Our robot's touchscreen is stuck by its glass to the front of a ledge in the console. If that tape ever lets go, the screen must not drop out on a guest. Design the safeguard, used twice per console, 1,000 a year.

Take the display's flat back as datum, forward positive. The display is 342 mm wide and weighs 1.4 kg with its glass. It has M4 threads on a 75 mm square; each part uses one level pair. The ledge's rear face is 9.5 mm forward and reaches from 172 to 181 mm either side of the middle, where the console's wall begins. From behind, foam pads 50 mm long and 14 mm high press lightly on each part, with up to 3.5 N a pad, 80 mm either side of the middle. Only some 6 mm are free behind the display there, foam included.

To fall out, the screen has to move forward past the ledge, so something fixed to its back must hook behind that ledge. A flat strip across the display with both ends bent forward does this with two screws.

It is 2 mm S235, laser-cut, bent twice and powder-coated. The ends stand 175 to 177 mm from the middle: 4 mm clear of the display's sides and well on the ledge. They reach 9.5 mm forward, just to its rear face, so the screen cannot start to move. The strip is 16 mm wide, 1 mm more than the foam pad above and below. Lying flat, it leaves 4 mm for the foam.

If the tape failed with the console face down, the screen's 13.7 N and up to 14 N from the four pads would bear on four ends, 6.9 N each. At the screw hole, 138 mm away, 11.5 mm of width is left, so that is 6.9 x 138 / 7.7 = 124 MPa, about half of the steel's 235 MPa yield point, and the end gives by at most 2.7 mm, less as the foam slackens.

The model, in build123d:

```python
"""Screen clamp. Lies across the display's back; its ends stand behind the console's ledge, so that the screen can't fall out."""

from build123d import *

sheet_t = 2
clear = {2.5: 2.9, 3: 3.4, 4: 4.5, 5: 5.5, 6: 6.6, 8: 9}
glass_t = 2
lcd_t = 14
vesa = 75
tape_t = 0.5
glass_ledge = glass_t + tape_t + 2
clamp_x = 176
clamp_w = 16
STANDING = (Align.CENTER, Align.CENTER, Align.MIN)
SIDES = (1, -1)


def pair(x):
    return [Pos(i * x / 2, 0) for i in SIDES]


def each(places, spots):
    return [place * spot for place in places for spot in spots]


def bore(places, d, depth, start=0, mode=Mode.SUBTRACT):
    """Plain holes along each place's z axis."""
    with Locations(*each(places, [Pos(0, 0, start)])):
        Cylinder(d / 2, depth, align=STANDING, mode=mode)


length, height = 2 * clamp_x + sheet_t, lcd_t - glass_ledge + sheet_t
with BuildPart() as clamp:
    with BuildSketch(Plane.XZ):
        with Locations((0, height - sheet_t)):
            RectangleRounded(length, 2 * height, 2 * sheet_t)
            RectangleRounded(length - 2 * sheet_t, 2 * (height - sheet_t), sheet_t, mode=Mode.SUBTRACT)
            Rectangle(length, height, align=(Align.CENTER, Align.MAX), mode=Mode.INTERSECT)
    extrude(amount=clamp_w / 2, both=True)
    bore(pair(vesa), clear[4], sheet_t, start=-sheet_t)

result = clamp.part
```
